The front guard of a remote-controlled mower has a lower bar and a sheet-steel face. This part holds the face's upper edge and ties it back to the lower bar. From the middle of the lower bar's axis, x runs rearward, y sideways and z up, in mm.

- The lower bar is S235 tube, 30 × 2.5 mm. Its middle and its arms meet at y ±268, in bends of 60 mm radius. From there the arms run straight to (120, ±402, 101).
- The face is a flat upright plate with its back at x −15. Its top edge is at z 114 and reaches y ±203.
- Saplings and posts push rearward with up to 1,000 N.
- 300 a year, used outdoors and often scraped.

I make the bar from the same 30 × 2.5 mm S235 tube as its neighbour, so one bending tool serves both. With its axis at x 0, its front touches the back of the plate at x −15. At z 112 its axis runs just under the plate's top edge.

The straight middle is laid out between corners at y ±200. There it bends by about 31 degrees, at a 60 mm radius, and runs back, out and down to the lower bar's arms. It meets them 60% of the way up, at (72, ±348, 61).

If this bar took the whole 1,000 N at mid-span, supported at its ends 697 mm apart, the moment would be 174 N m. Over 1,372 mm³ that is 127 MPa, below the 235 yield.

Each end is coped with a hole saw to 30.1 mm, so it fits round the arm for welding. The coping is done in a jig after bending, since the cut's angle depends on the bend.

The part in build123d (millimetres):

```python
"""Top bar."""

from functools import cache
from build123d import *

GUARD_D, GUARD_WALL, GUARD_R, GUARD_X = 30, 2.5, 60, -95
GUARD_LOW_Z, GUARD_LOW_HALF, GUARD_TOP_Z, GUARD_TOP_HALF = 433, 268, 545, 200
GUARD_APEX, GUARD_JOINT = (25, 402, 534), 0.6  # the top bar meets the lower bar this far up its arm


def rod(a, b, d, mode=Mode.ADD):
    """A cylinder from point a to point b."""
    a, b = Vector(a), Vector(b)
    add(Solid.make_cylinder(d / 2, (b - a).length, Plane(a, z_dir=b - a)), mode=mode)


GUARD_AT = Vector(GUARD_X, 0, GUARD_LOW_Z)
APEX, LOW_KNEE, TOP_KNEE = Vector(GUARD_APEX) - GUARD_AT, Vector(0, GUARD_LOW_HALF, 0), Vector(0, GUARD_TOP_HALF, GUARD_TOP_Z - GUARD_LOW_Z)
LOW_WAY = (APEX - LOW_KNEE).normalized()
BAR_JOINT = LOW_KNEE + (APEX - LOW_KNEE) * GUARD_JOINT


def other_side(v):
    return Vector(v.X, -v.Y, v.Z)


def guard_tube(path):
    with BuildPart() as tube:
        with BuildSketch(Plane(path @ 0, z_dir=path % 0)):
            Circle(GUARD_D / 2)
            Circle(GUARD_D / 2 - GUARD_WALL, mode=Mode.SUBTRACT)
        sweep(path=path)
    return tube.part


def guard_bow(knee, end):
    with BuildLine() as path:
        FilletPolyline(other_side(end), other_side(knee), knee, end, radius=GUARD_R)
    return path.wire()


def top_bar_path():
    return guard_bow(TOP_KNEE, BAR_JOINT)


@cache
def make_top_bar():
    with BuildPart() as bar:
        add(guard_tube(top_bar_path()))
        for flip in (lambda v: v, other_side):  # coped to the lower bar
            rod(flip(BAR_JOINT - LOW_WAY * 2 * GUARD_D), flip(BAR_JOINT + LOW_WAY * 2 * GUARD_D), GUARD_D + 0.1, Mode.SUBTRACT)
    return bar.part


result = make_top_bar()
```
